Wire mesh panels line the inside of a rescue basket. In the middle of each long wall two panels end side by side on a post, and something must press both ends down along their full height.

Heights are from the floor's top face:
- Mesh: 1 mm wire, from 2 to 328 mm. Each panel's last upright wire is 7 mm from the post's centre line.
- Post: 20 mm wide, with M6 x 60 bolts coming through it from outside at 52.5 and 277.5 mm.
- The wall ends at 337.5 mm.
- A casualty lies against it, so no sharp long edges.
- Workshop staff must be able to take it off with hand tools to change a panel.
- Wet use; 100 a year.

Only two bolts, 225 mm apart, have to press a 325 mm joint, so the bar must be stiff. Aluminium tube 30 x 30 x 2 mm gives that at low weight, and 6063 is common in this section. It is sawn to 330 mm. Standing on the floor, it covers the whole mesh and ends 7.5 mm below the wall's top.

The 30 mm width reaches 8 mm past each panel's last wire, so it covers both ends even if a panel sits a little off. The post behind them reaches only 3 mm past these wires, and its edge is rounded, so each last wire must be set no more than 7 mm from the centre line before the bolts are tightened. The long edges have 2 mm corners. Common tube of this size usually has almost square ones, so it is ordered with this radius, or its long edges are rounded to it after sawing.

Tightening through both walls would flatten the tube. The wall on the mesh therefore has 6.6 mm holes for the bolts, while the wall toward the casualty has 16 mm holes. A 10 mm spacer goes in through these and bears on the first wall alone, so the bolt presses that wall straight onto the mesh.

Holes of 10.5 mm would pass the spacer, but the nut would then sit outside the tube, and nut and bolt end would stand 9 mm out toward the casualty (60 - 20 - 1 - 30). The 16 mm holes, deburred, let the nut and a slim 10 mm socket go inside the tube. An M6 x 60 bolt would still stand 9 mm out, so the clamp must not be fitted with it. Asked of the basket's designer are M6 x 45 bolts and spacers 12 mm long. The bolt then passes an 8 mm high lock nut by 2 mm (45 - 20 - 1 - 2 - 12 - 8), and its end lies 6 mm below the tube's face (20 + 1 + 30 - 45).

CAD program (OpenSCAD, mm):

```openscad
// Mesh clamp.

$fn = 96;

CLEAR_6 = 6.6;  // M6 clearance hole
HULL_TOP = 370;
RIM_T = 5;
RIM_Z = HULL_TOP + RIM_T;
T = 20;
BEARER_Z = RIM_Z + T;
FLOOR_Z = BEARER_Z + T;
FLOOR_T = 2.5;
CLAMP = [30, 30, 2, 2];  // width, height, wall, corner radius
CLAMP_L = 330;
CLAMP_BOLT_Z = [470, 695];
SOCKET_HOLE_D = 16;  // lets the spacer, the M6 nut and a slim 10 mm socket into the tube; deburred
CLAMP_HOLES = [
    for (z = CLAMP_BOLT_Z, hole = [[1, CLEAR_6], [-1, SOCKET_HOLE_D]])
        [z - FLOOR_Z - FLOOR_T, hole[0], hole[1]]
];  // height, side along x, diameter
eps = 0.01;

// A sawn length of square-cornered hollow section along z, with holes through its x walls.
module cut_tube(section, length, holes = []) {
    w = section[0];
    h = section[1];
    wall = section[2];
    corner = section[3];

    difference() {
        linear_extrude(length)
            offset(r = corner)
                square([w - 2 * corner, h - 2 * corner], center = true);

        translate([0, 0, -eps])
            linear_extrude(length + 2 * eps)
                square([w - 2 * wall, h - 2 * wall], center = true);

        for (hole = holes)
            translate([0, 0, hole[0]])
                rotate([0, 90 * hole[1], 0])
                    cylinder(d = hole[2], h = w / 2 + eps);
    }
}

// Presses the ends of a wall's two mesh panels onto the middle post.
module mesh_clamp() {
    cut_tube(CLAMP, CLAMP_L, CLAMP_HOLES);
}

mesh_clamp();
```
